For storage, a pair of punch pliers has to be held almost shut by a small catch worked with the thumb.

The catch turns on a 4.9 mm rivet shank in the inner lever. A wave washer, 7.6 mm across, holds its underside 2.5 mm above that lever's wall and presses it against the rivet's head with about 28 N. The outer lever's wall, 1.5 mm thick, slides 0.2 mm above the inner one. It has a tooth on its edge about 14 mm from the rivet. Swinging the catch about 11° must put a stop behind this tooth, and the return spring then presses the tooth on it with roughly 35 N.

The same edge should limit the catch's swing, since the inner lever has no slot or pin for it. Thousands of operations, often with dirty hands. We need 200,000 a year.

The rivet carries the catch above the outer wall, but the stop has to reach down beside that wall's edge. A flat plate with one bent tab does this. The tab drops 2.3 mm, past the whole 1.5 mm wall, and ends 0.2 mm above the inner lever. The plate itself passes 0.8 mm over the outer wall.

The tab is 1.5 mm thick and 3.8 mm wide, with its outer face 14 mm from the rivet. Only part of the nose is bent down. The rest stays flat and gives the thumb something to push. The tab meets the outer lever's edge at both ends of its swing, so no other stop is needed.

I stamp it from 1.5 mm DC01 in a progressive die, which lances and bends the tab. Soft steel takes that bend easily but would wear at the tooth and under the rivet's head, so the latch is case-hardened afterwards, tumbled and blackened. The hole is 5 mm, for 0.1 mm of play.

The model, in FreeCAD:

```python
"""Latch."""

import math

import FreeCAD as App
import Part
from FreeCAD import Vector

LATCH_T, LATCH_NOSE, LATCH_BEND_R = 1.5, 14, 0.8
TAB_SIDES, TAB_DROP = (-1.5, 2.3), LATCH_BEND_R + LATCH_T
LATCH_PLATE = [(10, TAB_SIDES[1], 3), (-4.5, 5.5, 4.4), (-4.5, -3.2, 4.4), (4.5, -6.7, 2), (LATCH_NOSE, -6.7, 0.8)]
LATCH_HOLE = 5

low, high = TAB_SIDES
root = LATCH_NOSE - LATCH_T - LATCH_BEND_R
corners = [c[:2] for c in LATCH_PLATE] + [(LATCH_NOSE, low), (root, low), (root, high)]
outline = Part.makePolygon([Vector(x, y, 0) for x, y in corners + corners[:1]])
plate = Part.Face(outline).extrude(Vector(0, 0, LATCH_T))
plate = plate.cut(Part.makeCylinder(LATCH_HOLE / 2, LATCH_T))
for x, y, radius in LATCH_PLATE:
    corner = Vector(x, y, LATCH_T / 2)
    edge = min(plate.Edges, key=lambda e: e.CenterOfMass.distanceToPoint(corner))
    plate = plate.makeFillet(radius, [edge])

inner = LATCH_NOSE - LATCH_T


def bend(radius):
    """Point halfway round the bend at the given radius."""
    d = radius * math.sqrt(0.5)
    return Vector(root + d, high, d - LATCH_BEND_R)


p1 = Vector(root - 1, high, 0)
p2 = Vector(root, high, 0)
p3 = Vector(inner, high, -LATCH_BEND_R)
p4 = Vector(inner, high, -TAB_DROP)
p5 = Vector(LATCH_NOSE, high, -TAB_DROP)
p6 = Vector(LATCH_NOSE, high, -LATCH_BEND_R)
p7 = Vector(root, high, LATCH_T)
p8 = Vector(root - 1, high, LATCH_T)
profile = Part.Wire([
    Part.LineSegment(p1, p2).toShape(),
    Part.Arc(p2, bend(LATCH_BEND_R), p3).toShape(),
    Part.LineSegment(p3, p4).toShape(),
    Part.LineSegment(p4, p5).toShape(),
    Part.LineSegment(p5, p6).toShape(),
    Part.Arc(p6, bend(LATCH_BEND_R + LATCH_T), p7).toShape(),
    Part.LineSegment(p7, p8).toShape(),
    Part.LineSegment(p8, p1).toShape(),
])
tab = Part.Face(profile).extrude(Vector(0, low - high, 0))

result = plate.fuse(tab).removeSplitter()
Part.show(result)
```
